This half closes a robot gearmotor's case over its motor and gears. Take the nose and the middle plane as datums. The mounted half, 80 × 35 mm in outline, ends 1.5 mm from the middle on this side. It has a lip 1 mm thick and 1.2 mm high, set 1.2 mm in, and a 13 mm gap in its bulkhead just ahead of the motor.

The motor is 23.8 × 30.5 mm, starts at 40.4 mm and has a 6.15 × 1.6 mm front boss. An 8 × 4 mm bush for the 4 mm shaft sits at 17 mm, inner face 12.25 mm out, and carries up to 30 N. A 2 mm gear pin stands at 29.95 mm and ends 12.5 ± 0.5 mm out, with a gear ending 10.4 mm out. Four 2.2 × 18 mm screws with 4.2 mm heads enter from this side at 67 × 18.6 mm, and a 4.8 mm grommet leaves the tail at the joint. Wheels start 22 mm out. Yearly need: 100,000, for dry indoor use.

Shaft, pin and screws all point the same way, so an ABS moulding drawn along them needs no slides, and the mould's own pins form the screw counterbores.

The motor's position decides how well its pinion meshes. A tongue 12.4 mm wide therefore reaches through the other half's gap, 1.5 mm past the motor's axis, and its 6.2 mm saddle centres the 6.15 mm boss. Behind it, two cradles press on the can with four crush ribs.

A rebate takes the lip with 0.1 mm of play outside it. An 8.1 mm seat takes 3 mm of the bush, and its six ribs grip it behind a 0.3 mm lead-in; if 30 N flattens one, the seat itself takes over. A collar round the shaft ends 20 mm out, 2 mm short of the wheel.

The gear pin's boss ends 10.5 mm out, which leaves the gear 0.1 mm of play, and its blind seat is 2.6 mm deep. Screw heads seat 11.8 mm out, so 7.7 mm of each screw reaches into the other half.

CAD program (CadQuery, mm):

```python
"""Cover."""

from math import radians, tan
import cadquery as cq

case_length, case_height, case_width = 80, 35, 30.5
corner, face_corner, bevel, edge_radius = 3, 2.5, 4, 0.4
draft, rib_draft = 1.5, 0.6
wall = 2.2
seam_offset, seam_break, seam_step = 1.5, 0.1, 0.2
panel_rim, panel_depth, panel_corner, panel_slope, land_width = 1.6, 0.8, 2, 15, 16
ring_d, ring_height = 15, 1
collar_d, collar_end_z, collar_radius = 10, 20, 0.5
lead_in = 0.3
face_z = case_width / 2
floor_z = face_z - panel_depth - wall
lip_width, lip_height, lip_play = 1, 1.2, 0.1
rib_root, tie_drop, root_radius = 1.4, 2, 0.4
pocket_width, pocket_length, pocket_radius, pocket_depth = 13, 24, 2, 1
screw_span_x, screw_span_y, screw_seat_z = 67, 18.6, 11.8
boss_d = 4.4
screw_hole_d = 2.6
counterbore_d = 4.5
head_cup_d = 7
head_cup_floor = 1.5
screw_spots = [(case_length / 2 + i * screw_span_x / 2, j * screw_span_y / 2) for i in (-1, 1) for j in (-1, 1)]
output_x = 17
bush_d = 8
bush_length = 4
bush_seat_d = 8.1
collar_bore = 4.6
crush, crush_rib_d, bush_ribs = 0.05, 0.8, 6
centre_distance = 12.95
pin_x = output_x + centre_distance
pin_boss_d = 4.4
pin_boss_flare = 15
pin_seat_d = 2.04
cover_seat_depth = 2.6
cover_boss_z = 10.5
motor_x = 40.4
motor_d = 23.8
motor_length = 30.5
front_boss_d = 6.15
cradle_xs = (46, 66)
cradle_play = 0.2
cradle_rib_d = 2
cradle_rib_angle = 45
bulkhead_gap, saddle_play, saddle_past, saddle_mouth, tongue_play = 13, 0.05, 1.5, 15, 0.6
grommet_d = 4.8
grommet_squeeze = 0.5


def turned(points):
    """A solid of revolution about z from (radius, z) corners."""
    return cq.Workplane("XZ").polyline(points).close().revolve(360, (0, 0, 0), (0, 1, 0))


def cone(r0, r1, height):
    """A cone frustum up from z = 0."""
    return cq.Workplane(obj=cq.Solid.makeCone(r0, r1, height))


def taper(length):
    """What the draft of a rib, boss or core pin comes to over this length."""
    return length * tan(radians(rib_draft))


def bore(d, z0, z1, mouth=0.2):
    """A parallel through bore with a lead-in at both ends."""
    r = d / 2
    return turned([(0, z0), (r + mouth, z0), (r, z0 + mouth), (r, z1 - mouth), (r + mouth, z1), (0, z1)])


def cored_hole(d, depth, mouth):
    """A drafted hole up from z = 0, with a lead-in."""
    return turned([(0, 0), (d / 2 + mouth, 0), (d / 2, mouth), (d / 2 - taper(depth), depth), (0, depth)])


def outline(z, inset, clip):
    """The corners of the case's eight-sided outline at height z."""
    x0, x1, y = inset, case_length - inset, case_height / 2 - inset
    return [
        (x0 + clip, -y, z),
        (x1 - clip, -y, z),
        (x1, -y + clip, z),
        (x1, y - clip, z),
        (x1 - clip, y, z),
        (x0 + clip, y, z),
        (x0, y - clip, z),
        (x0, -y + clip, z),
    ]


def inner_corner(inset):
    return corner - 2 * inset * tan(radians(22.5))


def lean(seam, z):
    return (z - seam) * tan(radians(draft))


def faceted(*sections):
    """The flat-sided solid through these outlines, each (z, inset, clip)."""
    rings = [outline(*section) for section in sections]
    polygons = [rings[0], rings[-1]]
    for low, high in zip(rings, rings[1:]):
        polygons += [[low[i - 1], low[i], high[i], high[i - 1]] for i in range(len(low))]
    faces = [
        cq.Face.makeFromWires(cq.Wire.makePolygon([cq.Vector(*p) for p in points], close=True))
        for points in polygons
    ]
    return cq.Workplane(obj=cq.Solid.makeSolid(cq.Shell.makeShell(faces)))


def skin(seam):
    """A solid case half, from its seam to its broad face."""
    shoulder = face_z - bevel
    inset = lean(seam, shoulder)
    return (
        faceted((seam, 0, corner), (shoulder, inset, corner), (face_z, inset + bevel, face_corner))
        .edges("not <Z")
        .fillet(edge_radius)
    )


def room(seam, thickness=wall, top=floor_z):
    """The hollow of a case half behind a wall of that thickness."""
    shoulder = face_z - bevel - thickness * tan(radians(22.5))
    inset, clip = thickness + lean(seam, shoulder), inner_corner(thickness)
    return faceted((seam, thickness, clip), (shoulder, inset, clip), (top, inset + top - shoulder, clip))


def ribs_and_bosses(seam, pin_boss_z):
    """Motor cradles, bulkhead, screw bosses with their ties, and the gear pin's boss."""
    root_z = floor_z + lead_in
    ribs = (
        cq.Workplane("XY", origin=(0, 0, root_z))
        .pushPoints([(x, 0) for x in (*cradle_xs, motor_x - rib_root / 2)])
        .rect(rib_root, case_height)
        .extrude(seam - root_z, taper=rib_draft)
    )
    # The cradles take the motor's can, and clamp it on two crush ribs each as the case is screwed shut
    can_r = (motor_d + cradle_play) / 2
    can = (
        cq.Workplane("YZ", origin=(motor_x + rib_root, 0, 0))
        .moveTo(-can_r, -motor_d)
        .lineTo(can_r, -motor_d)
        .lineTo(can_r, 0)
        .threePointArc((0, can_r), (-can_r, 0))
        .close()
        .extrude(motor_length)
    )
    crush_ribs = (
        cq.Workplane("YZ", origin=(motor_x + rib_root, 0, 0))
        .polarArray((motor_d + cradle_rib_d) / 2 - crush, 90 - cradle_rib_angle, 2 * cradle_rib_angle, 2)
        .circle(cradle_rib_d / 2)
        .extrude(motor_length)
    )
    ribs = ribs.cut(can.cut(crush_ribs))
    boss = cone(boss_d / 2, boss_d / 2 + taper(root_z - seam), root_z - seam)
    for x, y in screw_spots:
        end_x = 0 if x < case_length / 2 else case_length
        tie = (
            cq.Workplane("XY", origin=((x + end_x) / 2, y, root_z))
            .rect(abs(x - end_x), rib_root)
            .extrude(seam + tie_drop - root_z, taper=rib_draft)
        )
        ribs = ribs.union(boss.translate((x, y, seam))).union(tie)
    pin_boss_length = root_z - pin_boss_z
    pin_boss = cone(pin_boss_d / 2, pin_boss_d / 2 + pin_boss_length * tan(radians(pin_boss_flare)), pin_boss_length)
    ribs = ribs.union(pin_boss.translate((pin_x, 0, pin_boss_z)))
    return ribs.intersect(room(seam, wall / 2, root_z))


def lead_notch(seam):
    """The round seat of the grommet in the tail wall."""
    r = (grommet_d - grommet_squeeze) / 2
    return (
        cq.Workplane("YZ", origin=(case_length - 2 * wall, 0, seam))
        .moveTo(-r, -wall)
        .lineTo(r, -wall)
        .lineTo(r, 0)
        .threePointArc((0, r), (-r, 0))
        .close()
        .extrude(3 * wall)
    )


def bush_seat():
    """The room for a bush between its crush ribs, with a lead-in."""
    mouth_z, crest_r = floor_z + pocket_depth, bush_d / 2 - crush
    crush_ribs = (
        cq.Workplane("XY", origin=(0, 0, mouth_z))
        .polarArray(crest_r + crush_rib_d / 2, 0, 360, bush_ribs)
        .circle(crush_rib_d / 2)
        .extrude(bush_length - pocket_depth)
    )
    return (
        cq.Workplane("XY", origin=(0, 0, mouth_z))
        .circle(bush_seat_d / 2)
        .extrude(bush_length - pocket_depth)
        .cut(crush_ribs)
        .union(cone(crest_r + lead_in, crest_r - lead_in, 2 * lead_in).translate((0, 0, mouth_z)))
    )


def case_half(seam, pin_boss_z, pin_seat_depth):
    """What base and cover have in common."""
    half = skin(seam)
    # A fine step marks the seam
    around = faceted((seam, -wall, corner), (seam + seam_break, -wall, corner))
    kept = faceted(*[(z, seam_step, inner_corner(seam_step)) for z in (seam, seam + seam_break)])
    half = half.cut(around.cut(kept))
    half = half.cut(room(seam)).union(ribs_and_bosses(seam, pin_boss_z))
    # Sunken panels on both sides of the land that carries the shaft
    panel_inset = lean(seam, face_z - bevel) + bevel + panel_rim
    land = (
        cq.Workplane("XY", origin=(output_x, 0, face_z))
        .rect(land_width, case_height)
        .extrude(-panel_depth, taper=-panel_slope)
    )
    panels = (
        cq.Workplane("XY", origin=(0, 0, face_z))
        .polyline([(x, y) for x, y, _ in outline(0, panel_inset, panel_corner)])
        .close()
        .extrude(-panel_depth, taper=panel_slope)
        .cut(land)
    )
    half = (
        half.cut(panels)
        .edges()
        .filter(lambda e: abs(e.Center().z - (face_z - panel_depth)) < 0.01)
        .fillet(edge_radius)
    )
    # Ring and collar round the shaft
    ring = cq.Workplane("XY", origin=(output_x, 0, face_z)).circle(ring_d / 2).extrude(ring_height)
    half = half.union(ring).edges(">Z").fillet(edge_radius)
    collar = cone(collar_d / 2 + taper(collar_end_z - face_z), collar_d / 2, collar_end_z - face_z)
    half = half.union(collar.translate((output_x, 0, face_z))).edges(">Z").fillet(collar_radius)
    half = (
        half.edges()
        .filter(lambda e: abs(e.Center().z - (face_z + ring_height)) < 0.01)
        .edges(cq.selectors.RadiusNthSelector(0))
        .fillet(root_radius)
    )
    # A pocket keeps the land's wall even; the bush stands proud in it and takes the thrust
    pocket = (
        cq.Workplane("XY", origin=(output_x, 0, floor_z))
        .rect(pocket_width, pocket_length)
        .extrude(pocket_depth)
        .edges("|Z")
        .fillet(pocket_radius)
    )
    half = (
        half.cut(pocket)
        .cut(bore(collar_bore, floor_z, collar_end_z, 0.1).translate((output_x, 0, 0)))
        .cut(bush_seat().translate((output_x, 0, 0)))
    )
    # Blind seat of the gear pin
    pin_r = pin_seat_d / 2
    pin_seat = turned([(0, 0), (pin_r + lead_in, 0), (pin_r, lead_in), (pin_r, pin_seat_depth), (0, pin_seat_depth)])
    return half.cut(pin_seat.translate((pin_x, 0, pin_boss_z)))


seam = seam_offset
cover = case_half(seam, cover_boss_z, cover_seat_depth)

# The bulkhead reaches into the base's gap, and its saddle pilots the motor's front boss
tongue = (
    cq.Workplane("XY", origin=(motor_x - rib_root / 2, 0, seam))
    .rect(rib_root - 2 * taper(floor_z + lead_in - seam), bulkhead_gap - tongue_play)
    .extrude(-seam - saddle_past, taper=rib_draft)
)
saddle_r = (front_boss_d + saddle_play) / 2
mouth_r = saddle_r + saddle_past * tan(radians(saddle_mouth))
saddle = (
    cq.Workplane("YZ", origin=(motor_x, 0, 0))
    .moveTo(-mouth_r, -saddle_past)
    .lineTo(mouth_r, -saddle_past)
    .lineTo(saddle_r, 0)
    .threePointArc((0, saddle_r), (-saddle_r, 0))
    .close()
    .extrude(-rib_root)
)
cover = cover.union(tongue).cut(saddle)

# Rebate for the base's lip
step = wall - lip_width - lip_play
rebate_zs = (seam, seam + lip_height + 2 * lip_play)
rebate = faceted(*[(z, step, inner_corner(step)) for z in rebate_zs]).cut(
    faceted(*[(z, wall + 2 * lip_play, inner_corner(wall)) for z in rebate_zs])
)
cover = cover.cut(rebate).cut(lead_notch(seam))

# Cups that sink the screw heads
cup = cone(head_cup_d / 2, head_cup_d / 2 + lean(0, bevel), bevel)
cup_room = room(seam, wall / 2, floor_z + lead_in)
for x, y in screw_spots:
    cover = cover.union(cup.translate((x, y, screw_seat_z - head_cup_floor)).intersect(cup_room))

screw_hole = cored_hole(screw_hole_d, screw_seat_z - seam, 0.1)
counterbore = cone(counterbore_d / 2, counterbore_d / 2 + lean(0, bevel), bevel)
for x, y in screw_spots:
    cover = cover.cut(screw_hole.translate((x, y, seam))).cut(counterbore.translate((x, y, screw_seat_z)))

result = cover
```
